Three small gearboxes in each robot vacuum, two for the wheels and one for a side brush, start with the same pinion on the motor's shaft. That makes 900,000 a year.

Measure from the motor's mounting face. The shaft is 2 mm in diameter and knurled, with a flat 0.6 mm from its axis, and ends at 7.5 mm. The gearbox floor's inner face is at 2 mm. The pinion drives an acetal gear of 44 teeth: module 0.5, 20 degrees, profile shift −0.3, face from 3 to 7 mm, axis 14 mm away. Screw heads stand 5.7 mm from the shaft's axis.

The motor runs at up to 8,000 rpm. The worst torque is 15 mN m, when a wheel jams. The teeth run in grease, and the pinion must stay on its shaft without any other part.

A 14 mm centre distance at module 0.5 means 56 teeth in all, so the pinion has 12. With so few, the cutter form would eat into the tooth roots unless the profile is shifted by (17 − 12)/17 = 0.29. A shift of +0.3 cures that and balances the gear's −0.3.

PA6 runs against the acetal gear, since unlike plastics wear each other less, and moulding gives the teeth directly. A jam puts 15 mN m / 3 mm = 5 N on the teeth, about 8 MPa at the root over the gear's 4 mm face.

The pinion is 5 mm long, from 2.5 to 7.5 mm, so it overlaps the gear by 0.5 mm at each end and uses the shaft to its tip. The D-shaped bore is 0.04 mm tighter than the shaft. The press fit and knurl hold it, and the flat carries torque. About 1.5 mm of wall remains between bore and tooth root.

CAD program (CadQuery, mm):

```python
"""Motor pinion."""

from math import acos, cos, degrees, radians, sin, sqrt, tan
import cadquery as cq

PINION = (12, 0.5, 0.3)
BACKLASH = 0.15
WHEEL_MOTOR = dict(can=24.4, long=30.8, boss=6.4, shaft=2, spacing=17, thread=3)


def polar(r, angle):
    return r * cos(radians(angle)), r * sin(radians(angle))


def teeth(plane, gear):
    """An involute spur outline at 20 degrees, with a tooth on +x."""
    count, module, shift = gear
    pitch, angle = count * module / 2, radians(20)
    base, tip, root = pitch * cos(angle), pitch + module * (1 + shift), pitch - module * (1.25 - shift)
    involute = lambda a: tan(a) - a
    at_pitch = (radians(90) + 2 * shift * tan(angle) - BACKLASH / 2) / count
    half = lambda r: degrees(at_pitch + involute(angle) - involute(acos(min(base / r, 1))))
    middle = (base + tip) / 2
    outline = plane.moveTo(*polar(base, -half(base)))
    for k in range(count):
        mid, onward = 360 * k / count, 360 * (k + 1) / count
        outline = (
            outline
            .threePointArc(polar(middle, mid - half(middle)), polar(tip, mid - half(tip)))
            .lineTo(*polar(tip, mid + half(tip)))
            .threePointArc(polar(middle, mid + half(middle)), polar(base, mid + half(base)))
            .lineTo(*polar(root, mid + half(root)))
            .lineTo(*polar(root, onward - half(root)))
        )
        if k < count - 1:
            outline = outline.lineTo(*polar(base, onward - half(base)))
    return outline.close()


def motor_shaft(plane, d, grow=0):
    r = (d + grow) / 2
    flat = r - 0.4
    y = sqrt(r**2 - flat**2)
    return plane.moveTo(flat, y).threePointArc((-r, 0), (flat, -y)).close()


shaft = WHEEL_MOTOR["shaft"]

base_plane = cq.Workplane("XY", origin=(0, 0, 2.5))
pinion = teeth(base_plane, PINION).extrude(5)
pinion = pinion.cut(motor_shaft(base_plane, shaft, -0.04).extrude(5))

result = pinion
```
